All supply lines of a palletizing robot plug in at the back of its column, and the connectors should be wired on the bench and then fitted as one unit. Measured from the unit's centre, the column wall has two 76 mm openings 42 mm above and below, two 26 mm openings 48 mm left and right, and M6 threads at ±62 mm across and ±85 mm in height. To be carried are two heavy-duty sockets of size 10B (body 63 x 33 mm, screws on 83 x 32 mm), an air union M14 x 1 and an earth point, to which a wire runs inside the column from the socket for power. The plugs are pulled by hand in a dusty hall; 100 units a year.

One flat plate, 150 x 200 mm, carries everything, so the wiring is finished before it meets the column, earth wire included. Two cut-outs of 65 x 35 mm pass the socket bodies with 1 mm all round. They sit over the large openings, and the air union over a small one. The other small opening is no place for the earth screw: 13 mm of column wall stand between it and the power socket's, so a wire joined to both on the bench could not go in. The plate just covers it, and the M6 earth thread shares the power socket's opening, 27 mm from that socket's centre on the side away from the plate's centre. There a 12 mm wide ring lug clears the socket body and the column wall by over 4 mm.

The thickness comes from the threads. The plate is 5 mm S235, so the M14 x 1 union gets five turns and the M4 socket screws over five, with no loose nuts behind a closed column. It also stays stiff when a plug is pulled.

Laser cutting gives the outline and cut-outs, and the threads are tapped in a jig. Zinc plating instead of paint keeps the earth point conductive.

The part in OpenSCAD (millimetres):

```openscad
// Connector plate.

$fn = 96;

CLEARANCE_M6 = 6.6;
INLET_W = 150;
INLET_H = 200;
INLET_T = 5;
INLET_SCREWS = [62, 85];
SOCKET_Z = 42;
SOCKET_CUT = [65, 35];
SOCKET_SCREWS = [41.5, 16];  // heavy-duty size 10B: 83 x 32
INLET_AIR_X = 48;
INLET_EARTH_Y = -SOCKET_Z - 27;  // the earth thread shares the opening of the power socket, which is at -SOCKET_Z
UNION_THREAD = 14;
SIDES = [-1, 1];

module four(p) {
    for (i = SIDES, j = SIDES)
        translate([i * p[0], j * p[1]])
            children();
}

module rounded_rectangle(size, r) {
    offset(r = r)
        square([size[0] - 2 * r, size[1] - 2 * r], center = true);
}

linear_extrude(height = INLET_T)
    difference() {
        rounded_rectangle([INLET_W, INLET_H], 8);

        for (s = SIDES)
            translate([0, s * SOCKET_Z]) {
                rounded_rectangle(SOCKET_CUT, 3);
                four(SOCKET_SCREWS) circle(d = 4);
            }

        four(INLET_SCREWS) circle(d = CLEARANCE_M6);
        translate([INLET_AIR_X, 0]) circle(d = UNION_THREAD);
        translate([0, INLET_EARTH_Y]) circle(d = 6);
    }
```
